A small float beside a flush valve works its short flush latch through this arm. The datum is the arm's axle, 4 mm thick, between cheeks 10.6 mm apart. The arm swings 26.5°, from leaning outward when dry to upright under water. Upright, its nose must pass a slot 7.5 mm wide and hold a tooth, 3 mm wide and rounded to 3 mm radius, at a point 9.1 mm inward and 11.3 mm above the axle, with up to 10 N; the float supplies about 25 N mm either way. The slot's edges, 6.4 mm inward at the tooth's height, can serve as the upright stop, and the housing's wall, 6 mm outward and 7.5 mm below, as the other. The fitter sets the float's top by hand from 30 to 70 mm above the axle, in steps of 8 mm at most, and it must not slip off downward. The float's finger catches 16 mm above that top, and its channel ends 22 mm below it. Volume is 200,000 a year, for service in limy water.

Friction decides this part: the float has only 24 N mm to pull the nose from under a loaded tooth. Acetal keeps friction low, and the nose's top falls 12° towards its tip, so the load itself helps it out. I estimate a need of 1.2 N mm per newton, or 12 N mm at 10 N.

Bar, hub and nose are moulded flat, with teeth and hub running along the mould's pull. The bar is 4 mm thick, with 19 notches at 5.5 mm. A cross rib 10 mm wide forms the float's track; it is thicker near the bottom, which stops the float there.

The open hub snaps down over the axle through a mouth of about 3.6 mm. A heel rests on the housing when dry. Upright, two wings on the nose's back meet the slot's edges some 12 mm above the axle, where the lever keeps the force small.

The part in FreeCAD (millimetres):

```python
"""Float arm."""

from math import cos, radians, sin, sqrt, tan
import FreeCAD as App
import Part
from FreeCAD import Vector

WALL, THIN_WALL, RIB_T = 2, 1.5, 2.4
DRAFT, CORE_DRAFT = 1, 0.5  # degrees
FIT = 0.1
PLAY = 0.25
BARB = 0.4
BODY_Z = 56.5
SHOULDER_Z = 143.5
PIVOT_Z = 149
CONE_H = 18.5
BELL_R = 43.7
BELL_H = SHOULDER_Z - BODY_Z
NECK_R = 30.2
PIVOT_X = -36.5
CHEEK_Y = 5.3
AXLE_D = 4
JAMB_X = -NECK_R - FIT
TILT = 26.5
BAR_FRONT, BAR_BACK, BAR_FOOT, BAR_TOP, BAR_TOP_R, TRACK_X, TRACK_TOP = -34, -23, -34, 111.5, 8.5, -29, 95
BRANCH_LOW, BRANCH_HIGH, BRANCH_R, KNEE, NOSE_R, NOSE_BACK = -4, 16.5, 17, (-8, 5.5), 15, 5
NOTCH_TOP, NOTCH_PITCH, NOTCH_W, NOTCH_DEPTH, NOTCHES = 106.5, 5.5, 5, 2.3, 19
ARM_T, RIM_W, TRACK_W, NOSE_FRONT, NOSE_TIP_R, HUB_R, HUB_RISE, WING_L, WING_Z = 4, 6, 10, 34, 13.4, 3.7, 0.3, 6, 12
CHANNEL_H = 22
FINGER_L = 16
CLICKS_UP = 5
CLICKS_DOWN = 11
FLOAT_SETTING = NOTCH_TOP - CLICKS_UP * NOTCH_PITCH - FINGER_L


def lean(height, angle=DRAFT):
    """How far a drafted wall leans over this height."""
    return height * tan(radians(angle))


BELL_TOP_R = BELL_R - lean(BELL_H - CONE_H)


def on_bar(across, along):
    """A point of the upright bar, as the arm hangs."""
    c, s = cos(radians(TILT)), sin(radians(TILT))
    return across * c - along * s, across * s + along * c


def on_nose(angle, radius=NOSE_R):
    """A point of the nose, so many degrees inward from above the pivot."""
    return radius * sin(radians(angle)), radius * cos(radians(angle))


def line(*points):
    """Straight lines through these points, seen from the front."""
    return Part.makePolygon([Vector(x, 0, z) for x, z in points])


def arc(left, right, radius):
    """An arc between two points, seen from the front, that bulges upward."""
    start, end = Vector(left[0], 0, left[1]), Vector(right[0], 0, right[1])
    chord = end - start
    sag = radius - sqrt(radius**2 - (chord.Length / 2) ** 2)
    middle = (start + end) * 0.5 + Vector(-chord.z, 0, chord.x) * (sag / chord.Length)
    return Part.Arc(start, middle, end).toShape()


def side(width, *pieces):
    """Extrudes an outline seen from the front by this width about the middle."""
    face = Part.Face(Part.Wire([edge for piece in pieces for edge in piece.Edges]))
    face.translate(Vector(0, -width / 2, 0))
    return face.extrude(Vector(0, width, 0))


def fillet(part, radius, *corners):
    """Rounds the edges that run across the part at these corners."""
    points = [Vector(x, 0, z) for x, z in corners]
    edges = [e for e in part.Edges if any(e.CenterOfMass.distanceToPoint(p) < 0.001 for p in points)]
    return part.makeFillet(radius, edges)


def hang(part):
    """Tilts what is drawn upright to the way the arm hangs."""
    return part.rotated(Vector(0, 0, 0), Vector(0, 1, 0), -TILT)


heel_x, heel_z = -BELL_TOP_R - lean(WALL) - PIVOT_X, SHOULDER_Z - WALL - PIVOT_Z
stop, pocket = FLOAT_SETTING - CHANNEL_H - CLICKS_DOWN * NOTCH_PITCH, NOSE_TIP_R - THIN_WALL
axle, jamb = AXLE_D / 2, JAMB_X - PIVOT_X + lean(PIVOT_Z + WING_Z - SHOULDER_Z + WALL, CORE_DRAFT)

bar = side(
    ARM_T,
    line((BAR_FRONT, BAR_FOOT), (BAR_BACK - 2.5, BAR_FOOT), (BAR_BACK, BAR_FOOT + 9),
         (BAR_BACK, BAR_TOP), (BAR_FRONT, BAR_TOP), (BAR_FRONT, BAR_FOOT)),
)
bar = fillet(bar, BAR_TOP_R, (BAR_BACK, BAR_TOP))
bar = fillet(bar, 1.5, (BAR_FRONT, BAR_FOOT), (BAR_FRONT, BAR_TOP))
notches = []
for k in range(NOTCHES):
    z = NOTCH_TOP - k * NOTCH_PITCH
    notches.append(side(
        ARM_T,
        line((BAR_FRONT, z - NOTCH_W / 2), (BAR_FRONT + NOTCH_DEPTH, z),
             (BAR_FRONT, z + NOTCH_W / 2), (BAR_FRONT, z - NOTCH_W / 2)),
    ))
bar = hang(bar.cut(notches))

# The toothed bar and its branch are one plate
branch_start = on_bar(BAR_BACK - 1, BRANCH_LOW)
branch_end = (heel_x - 1, heel_z + 1.5)
corner = on_bar(BAR_BACK, BRANCH_HIGH)
branch = side(
    ARM_T,
    arc(branch_start, branch_end, BRANCH_R),
    line(branch_end, (heel_x - 1, -HUB_R), (-HUB_R, -HUB_R), on_nose(NOSE_FRONT - 1, pocket),
         on_nose(NOSE_BACK), KNEE, corner, branch_start),
)
plate = fillet(bar.fuse(branch).removeSplitter(), 4, corner)

# Rim: its heel rests on the housing's wall; the nose's top falls 12 degrees to its tip, to offset the tooth's friction
rim_low, rim_high = on_bar(BAR_BACK, BRANCH_LOW), on_bar(BAR_BACK, BRANCH_LOW + THIN_WALL)
heel_low, heel_high = (heel_x - 1, heel_z + 0.7), (heel_x - WALL, heel_z + WALL)
nose_tip, nose_back = on_nose(NOSE_FRONT, NOSE_TIP_R), on_nose(NOSE_BACK)
rim = side(
    RIM_W,
    arc(rim_low, heel_low, BRANCH_R),
    line(heel_low, (heel_x, heel_z), (heel_x, 1), (0, 0), nose_tip),
    arc(nose_back, nose_tip, NOSE_R),
    line(nose_back, (heel_x, KNEE[1]), (heel_x - WALL, 1), heel_high),
    arc(rim_high, heel_high, BRANCH_R),
    line(rim_high, rim_low),
)
rim = rim.cut(side(
    RIM_W,
    line((heel_x + THIN_WALL, HUB_R + 1), (THIN_WALL, HUB_R + 1), on_nose(NOSE_FRONT - 7, pocket),
         on_nose(NOSE_BACK + 4, pocket), (heel_x + THIN_WALL, HUB_R + 1)),
))

# Track for the float
track = hang(side(
    TRACK_W,
    line((TRACK_X, BAR_FOOT), (TRACK_X + WALL + 1, BAR_FOOT), (TRACK_X + WALL + 1, stop),
         (TRACK_X + WALL, stop), (TRACK_X + WALL, TRACK_TOP), (TRACK_X, TRACK_TOP), (TRACK_X, BAR_FOOT)),
))

# Two wings on the nose's back meet the slot's edges, far from the axle, when the bar is upright
wing_y = CHEEK_Y - PLAY
root = [Vector(jamb, 0, WING_Z), Vector(jamb - WING_L, 0, WING_Z - WALL),
        Vector(jamb - WING_L, 0, WING_Z - WALL - THIN_WALL), Vector(jamb, 0, WING_Z - RIB_T)]
tip = []
for k, point in enumerate(root):
    back = (root[k - 1] - point).normalize()
    ahead = (root[(k + 1) % len(root)] - point).normalize()
    inward = (back + ahead) * (lean(wing_y, CORE_DRAFT) / back.cross(ahead).Length)
    tip.append(point + inward + Vector(0, wing_y, 0))
outlines = [root, tip] + [[root[k - 1], root[k], tip[k], tip[k - 1]] for k in range(len(root))]
wing = Part.makeSolid(Part.makeShell([Part.Face(Part.makePolygon(o + [o[0]])) for o in outlines]))
wings = hang(wing.fuse(wing.mirror(Vector(0, 0, 0), Vector(0, 1, 0))))

# Open hub, whose tapered finger snaps down over the axle
hub_y = CHEEK_Y - PLAY
hub_end_r = HUB_R - lean(hub_y)
hub = Part.Face(Part.makePolygon([
    Vector(0, -hub_y, HUB_RISE), Vector(hub_end_r, -hub_y, HUB_RISE), Vector(HUB_R, 0, HUB_RISE),
    Vector(hub_end_r, hub_y, HUB_RISE), Vector(0, hub_y, HUB_RISE), Vector(0, -hub_y, HUB_RISE),
])).revolve(Vector(0, 0, HUB_RISE), Vector(0, 1, 0), 360)
eye = Part.makeCylinder(axle + PLAY / 2, 2 * CHEEK_Y, Vector(0, -CHEEK_Y, 0), Vector(0, 1, 0))
mouth = side(
    2 * CHEEK_Y,
    line((-axle, 0), (-axle, -axle), (-axle - 0.7, -HUB_R), (axle + 0.3, -HUB_R),
         (axle - BARB, -axle), (axle - BARB, 0), (-axle, 0)),
)

result = plate.multiFuse([rim, track, wings, hub]).cut(eye.fuse(mouth)).removeSplitter()
Part.show(result)
```
